Please design the running surface for one side of a travelling carriage. The rail on the other side guides the carriage; this one must only carry it, and the gauge between the two may be 3 mm out either way.

It is welded along the top of a steel channel 60 mm wide and 2,122 mm long, closed at each end by a 12 mm plate. Two hardened wheels run on it, 880 mm apart, and travel 600 mm to each side of the middle. Their treads are 120 mm in diameter and 36 mm wide between flanges that reach 8 mm below the tread. A wheel can press with 18 kN. The hall is dry but dusty. One per machine, 100 a year.

The bar has to carry the wheels without steering them. At 30 mm wide it leaves 3 mm to each flange, which is the gauge error allowed. Its 20 mm height keeps the flanges 12 mm above the channel.

The wheel load settles the steel. On a 60 mm radius and a 30 mm line, 18 kN gives a contact pressure of about 0.418 × √(18,000 × 210,000 / (30 × 60)) = 610 MPa. Flow begins near 1.8 times yield: 620 MPa for S355 of this thickness, but only 405 for S235. The margin is small, so the tread should be looked at during service.

Bright flat bar comes with a true surface, so it is only sawn, to 2,146 mm. That covers the channel and both end plates. In normal travel the wheels touch it no further than 1,040 mm from the middle, 33 mm short of its ends.

The model, in CadQuery:

```python
"""Free rail bar. Its length runs along z and its tread faces +y; the origin is in its middle."""

import cadquery as cq

TRAVEL = 600  # to each side of the middle
RAIL_BAR = (35, 20)
FREE_RAIL_W = 30  # this rail is narrower than the guiding one, so the gauge may be 3 mm out
ROLLER_X = 395
ROLLER_D = 52
BUFFER = 40
RAIL_HALF, RAIL_END_T = ROLLER_X + ROLLER_D / 2 + TRAVEL + BUFFER, 12

result = cq.Workplane("XY").box(FREE_RAIL_W, RAIL_BAR[1], 2 * (RAIL_HALF + RAIL_END_T))
```
